Foot of a robot arm, between bench plate and first joint. Datum: bench face z 0, arm axis, back +Y.
1. Bench: boss 80 mm, 3 high; four M6 on a 110 mm circle at 45°; 6 mm pins, 5 high, at (40, ±24) and (−40.7, −25.4).
2. Joint: fixed spigot 79.96 mm, end face at z 48.5. Twelve radial M3 threads at z 54.85, first at 22.5°. A 3 mm pin at (0, −36.5) reaches 4 mm down. A 1 mm O-ring, 80 mm outside, seals the corner round the spigot's end face. A rubber band covers the screw heads from z 49.5 to 59.7; it lies in a step 1.2 mm deep, flush with the 90.6 mm body. Above z 60 the joint turns.
3. Connector at the back, centre z 24: flange 32 square, body 19.6, four M3 on a 25 mm square.
4. Bottom cover 78.4 mm across, top face at z 8, four M2 on a 74 mm circle at 45°; foam ring 61 to 69 mm above it, squeezed to 2 mm.
5. A wire coil inside opens to 58 mm across.
6. Peaks: 75 N m tilting, 70 N m twisting. IP65. 500 a year.

The bolts stand further out than the joint, so the body is a cone from 123 mm at the foot to 90.6 mm at the top. It is turned from hollow 6061 bar, then milled to an 89 mm square, which leaves the flare only at the four bolt corners.

The foot under each screw head is 8 mm thick. Tilting towards a corner loads one screw with about 75 / 0.11 = 680 N, little for M6. The head seats open outward, so a cutter and a key can reach them.

The recess is 4 mm deep for the 3 mm boss, and the pin slots are 5.5 mm deep. The cover sits above the recess, with its screw heads clear of the boss.

A 59 mm opening just clears the coil and leaves a shelf 10 mm wide for the spigot. The collar above has a 4.1 mm wall for the countersinks and ends at z 59.7, 0.3 mm below the turning joint.

The part in build123d (millimetres):

```python
"""Pedestal."""

import functools
import math
from dataclasses import dataclass
from build123d import *

SHOULDER_HEIGHT = 121.5
CLEARANCE = {2: 2.2, 2.5: 2.7, 3: 3.2, 6: 6.6}
COUNTERSUNK = 2.24  # head of ISO 10642, in diameters
TAP_ROOM = 1  # thread beyond a screw's tip
BAND_WALL = 1.2
RUNNING_GAP = 0.3
SEAT_BACK = 1  # the spigot's face bears this far behind the band
SEAT_WIDTH = 7
SCREW_SINK = 0.15
DOWEL_DEPTH = 4.5
DOWEL_HOLE = 3.2
LEAD_IN = 0.4
GASKET_FITTED = 2
REAR_WALL = 3
GEAR_INSET = 2
SPLINE_WIDTH = 6
PLATE = 3.5
WEB = 8
SHAFT_INSET = 13.5  # from the gear's output face to the shaft's nose
SLEEVE_LENGTH = 4
AIR_GAP = 0.5
ENCODER_PLATE = 3.42
DRIVE_PLATE = 1.9
LOWER_PILLAR = 24
UPPER_PILLAR = 13
SPACER = 3
BOARD = 1.6
ENCODER_PLATE_Z = LOWER_PILLAR
DRIVE_PLATE_Z = ENCODER_PLATE_Z + ENCODER_PLATE + UPPER_PILLAR
BOARD_Z = DRIVE_PLATE_Z + DRIVE_PLATE + SPACER


@dataclass(frozen=True)
class Size:
    """A size of joint module. Its origin is where the axes of the T cross; +Z runs to the cap, +X out of the side port."""

    name: str
    d: float
    front: float  # to the output end
    rear: float  # to the cap's end
    seam: float  # to the cap's edge, on the axis
    port: float  # to the port's band
    band: float
    blend: float
    cap_edge: float
    post_r: float
    post: float
    spigot: float
    screw: float
    radial_screws: int
    radial_length: float
    gear_d: float
    gear_length: float
    pitch_d: float
    spline_d: float
    race_d: float
    fixed_circle: float
    fixed_screws: int
    fixed_length: float
    output_circle: float
    output_screws: int
    ratio: int
    stator_d: float
    stack: float
    winding: float
    rotor_d: float
    brake_d: float
    brake_torque: float
    lead_r: float
    rated: float
    peak: float
    watts: int
    grams: tuple  # gear, stator, rotor, brake

    r = property(lambda s: s.d / 2)
    gear_z = property(lambda s: GEAR_INSET - s.front)
    gear_back = property(lambda s: s.gear_z + s.gear_length)
    ring_z = property(lambda s: s.gear_z + SPLINE_WIDTH + AIR_GAP)
    shoulder_z = property(lambda s: s.gear_back + PLATE)
    stack_z = property(lambda s: s.shoulder_z + 1 + s.winding)
    web_z = property(lambda s: s.stack_z + s.stack + s.winding + 1)
    sleeve_z = property(lambda s: s.web_z - AIR_GAP - SLEEVE_LENGTH)
    deck_z = property(lambda s: s.web_z + WEB)
    nose_z = property(lambda s: s.gear_z + SHAFT_INSET)
    face_z = property(lambda s: -s.front - s.band - SEAT_BACK)
    board_top = property(lambda s: s.deck_z + BOARD_Z + BOARD)
    board_r = property(lambda s: s.post_r + 4)
    plate_r = property(lambda s: s.lead_r - 3.5)
    sleeve_r = property(lambda s: max(s.stator_d / 2 + 3, s.post_r + 2.5))
    harness_x = property(lambda s: min(s.sleeve_r + 1.7, s.r - REAR_WALL - 3.5))
    brake_circle = property(lambda s: s.brake_d - 6)
    fixed_thread = property(lambda s: s.ring_z + s.fixed_length - s.shoulder_z + TAP_ROOM)
    collar_r = property(lambda s: s.r - BAND_WALL)
    radial_z = property(lambda s: s.band / 2 + 0.1)
    dowel_y = property(lambda s: (s.spigot - SEAT_WIDTH) / 2)
    radial_angles = property(lambda s: spread(s.radial_screws, 90 - 90 / s.radial_screws))
    output_angles = property(lambda s: spread(s.output_screws, 90 + 90 / s.radial_screws))
    fixed_angles = property(lambda s: spread(s.fixed_screws, 180 / s.fixed_screws))
    radial_thread = property(lambda s: s.radial_length + SCREW_SINK - (s.collar_r - s.spigot / 2) + TAP_ROOM)


LARGE = Size(
    "17", d=90.6, front=61.5, rear=77.5, seam=36.5, port=50.5, band=10.5, blend=5, cap_edge=10, post_r=33, post=12,
    spigot=80, screw=3, radial_screws=12, radial_length=10,
    gear_d=80, gear_length=26.5, pitch_d=43, spline_d=60, race_d=60.6, fixed_circle=74, fixed_screws=12, fixed_length=30, output_circle=54, output_screws=16, ratio=101,
    stator_d=64, stack=25, winding=5, rotor_d=38, brake_d=48, brake_torque=0.62, lead_r=30.5, rated=31, peak=70, watts=200, grams=(580, 300, 110, 120))
FOOT, FOOT_CORNER, FOOT_HEIGHT, FLAT_TOP = 89, 4, 8, 45
FLARE_R, FLARE_KNEE, FLARE_SWEEP = 61.5, 12, 40
PEDESTAL_HEIGHT = SHOULDER_HEIGHT - LARGE.front - LARGE.band
BOLT_CIRCLE = 110
BOLT_COUNTERBORE = 11.1  # 11, opened to the corner by the nearest cutter
RECESS_D, RECESS_DEPTH, REBATE_D, OPENING_D = 80, 4, 70, 59
SLOT_WIDTH, SLOT_DEPTH, SLOT_X, SLOT_SPACING = 6, 5.5, 40, 48
SEAT_CIRCLE, SEAT_ANGLE = 96, 58
COVER, COVER_SEAT_D, COVER_SEAT, COVER_CIRCLE, COVER_SCREW = 1.9, 79, 8, 74, 5  # sunk, so that the centring recess stays free
INLET_Z = 24
INLET_THICK = 4.5
INLET_SCREWS = 25
INLET_HOLE = 20
INLET_SCREW = 10
LOW = (Align.CENTER, Align.CENTER, Align.MIN)
HIGH = (Align.CENTER, Align.CENTER, Align.MAX)
PORT = Plane(origin=(0, 0, 0), x_dir=(0, 0, 1), z_dir=(1, 0, 0)).location  # turns +Z out of the side port, and back


def spread(count, first=0):
    return [first + k * 360 / count for k in range(count)]


def polar(r, angle):
    return r * math.cos(math.radians(angle)), r * math.sin(math.radians(angle))


def tan(angle):
    return math.tan(math.radians(angle))


def around(r, angles, z=0):
    """Places on a circle, +Z up."""
    return [Pos(*polar(r, a), z) for a in angles]


def radially(r, angles, z):
    """Places on a cylinder, +Z pointing outward."""
    return [Rot(0, 0, a) * Pos(r, 0, z) * Rot(0, 90, 0) for a in angles]


def contour(corners):
    """Corners (r, z) or (r, z, edge) as points (r, z, radius of the arc that ends there). A positive edge is a chamfer, a negative one a radius."""
    points = []
    for k, (r, z, *edge) in enumerate(corners):
        if not edge:
            points.append((r, z, 0))
            continue
        here = Vector(r, z)
        back, ahead = ((Vector(*corners[i % len(corners)][:2]) - here).normalized() for i in (k - 1, k + 1))
        leg = edge[0] if edge[0] > 0 else -edge[0] / tan(back.get_angle(ahead) / 2)
        a, b = here + back * leg, here + ahead * leg
        points += [(a.X, a.Y, 0), (b.X, b.Y, 0 if edge[0] > 0 else math.copysign(edge[0], back.cross(ahead).Z))]
    return points


def section(*runs):
    """The half section of a round piece, from runs of corners."""
    points = contour([corner for run in runs for corner in run])
    with BuildSketch(Plane.XZ) as sketch:
        with BuildLine():
            for a, b in zip(points, points[1:] + points[:1]):
                if b[2]:
                    RadiusArc(a[:2], b[:2], b[2])
                elif math.dist(a[:2], b[:2]) > 1e-6:
                    Line(a[:2], b[:2])
        make_face()
    return sketch.sketch


def collar_run(s, back=0):
    """The collar of a coupling, from its band's edge over the end to the seat. Its frame has z = 0 at that edge and +Z toward the spigot's owner."""
    end = s.band - RUNNING_GAP
    return [(s.collar_r, -back), (s.collar_r, end, 0.2), (s.spigot / 2, end, LEAD_IN), (s.spigot / 2, -SEAT_BACK)]


@functools.cache
def countersinks(s):
    head, hole = COUNTERSUNK * s.screw / 2 + 2 * SCREW_SINK, CLEARANCE[s.screw] / 2
    with BuildPart() as cut:
        with Locations(*radially(s.collar_r + SCREW_SINK, s.radial_angles, s.radial_z)):
            Cone(hole, head, head - hole, align=HIGH)
            Cylinder(hole, s.collar_r - s.spigot / 2 + 0.5, align=HIGH)
    return cut.part


def shifted(run, dz):
    return [(r, z + dz, *edge) for r, z, *edge in run]


def pedestal_runs():
    collar = shifted(collar_run(LARGE), PEDESTAL_HEIGHT)
    return {
        "outside": [(FLARE_R, 0), (FLARE_R, FLARE_KNEE, -FLARE_SWEEP), (LARGE.r, PEDESTAL_HEIGHT - 1), (LARGE.r, PEDESTAL_HEIGHT), *collar[:2]],
        "socket": [*collar[2:], (OPENING_D / 2, PEDESTAL_HEIGHT - SEAT_BACK, 0.5)],
        "rebate": [(OPENING_D / 2, COVER_SEAT + GASKET_FITTED), (REBATE_D / 2, COVER_SEAT + GASKET_FITTED), (REBATE_D / 2, COVER_SEAT)],
        "recess": [(COVER_SEAT_D / 2, COVER_SEAT), (COVER_SEAT_D / 2, RECESS_DEPTH), (RECESS_D / 2, RECESS_DEPTH), (RECESS_D / 2, 0, LEAD_IN)],
    }


def locating_slots():
    """Two straight slots, and a curved seat with its mouth, for three 6 mm pins in the bench."""
    straight = SlotCenterToCenter(2 * SLOT_WIDTH, SLOT_WIDTH, mode=Mode.PRIVATE)
    curved = SlotArc(CenterArc((0, 0), SEAT_CIRCLE / 2, 180, 90 - SEAT_ANGLE, mode=Mode.PRIVATE), SLOT_WIDTH, mode=Mode.PRIVATE)
    mouth = Pos(*polar(SEAT_CIRCLE / 2, 270 - SEAT_ANGLE)) * Pos(-SLOT_WIDTH, 0) * straight
    return [*[Pos(SLOT_X + SLOT_WIDTH, side * SLOT_SPACING / 2) * straight for side in (1, -1)], curved, mouth]


LOCATING_SLOTS = locating_slots()
INLET = Rot(0, 0, 90) * Pos(FOOT / 2, 0, INLET_Z) * PORT  # at the back
INLET_HOLES = [INLET * Pos(x * INLET_SCREWS / 2, y * INLET_SCREWS / 2) for x in (1, -1) for y in (1, -1)]
CORNERS = spread(4, 45)

with BuildPart() as pedestal:
    revolve(section(*pedestal_runs().values()), Axis.Z)
    with BuildSketch():
        Circle(FOOT)
        RectangleRounded(FOOT, FOOT, FOOT_CORNER, mode=Mode.SUBTRACT)
    extrude(amount=FLAT_TOP, mode=Mode.SUBTRACT)
    with BuildSketch(Plane.XY.offset(FOOT_HEIGHT)):
        with PolarLocations(BOLT_CIRCLE / 2 + BOLT_COUNTERBORE / 2, 4, 45):
            SlotCenterToCenter(BOLT_COUNTERBORE, BOLT_COUNTERBORE)
    extrude(amount=PEDESTAL_HEIGHT, mode=Mode.SUBTRACT)
    with Locations(*around(BOLT_CIRCLE / 2, CORNERS)):
        Hole(CLEARANCE[6] / 2)
    for slot in LOCATING_SLOTS:
        extrude(slot, SLOT_DEPTH, dir=(0, 0, 1), mode=Mode.SUBTRACT)
    with Locations(*around(COVER_CIRCLE / 2, CORNERS, COVER_SEAT)):
        Cylinder(2 / 2, COVER_SCREW - COVER + TAP_ROOM, align=LOW, mode=Mode.SUBTRACT)
    with Locations(INLET):
        Cylinder(INLET_HOLE / 2, FOOT / 4, align=HIGH, mode=Mode.SUBTRACT)
    with Locations(*INLET_HOLES):
        Cylinder(3 / 2, INLET_SCREW - INLET_THICK + TAP_ROOM, align=HIGH, mode=Mode.SUBTRACT)
    with Locations((0, 0, PEDESTAL_HEIGHT)):
        add(countersinks(LARGE), mode=Mode.SUBTRACT)
    with Locations((0, -LARGE.dowel_y, PEDESTAL_HEIGHT - SEAT_BACK)):
        Cylinder(DOWEL_HOLE / 2, DOWEL_DEPTH, align=HIGH, mode=Mode.SUBTRACT)

result = pedestal.part
```
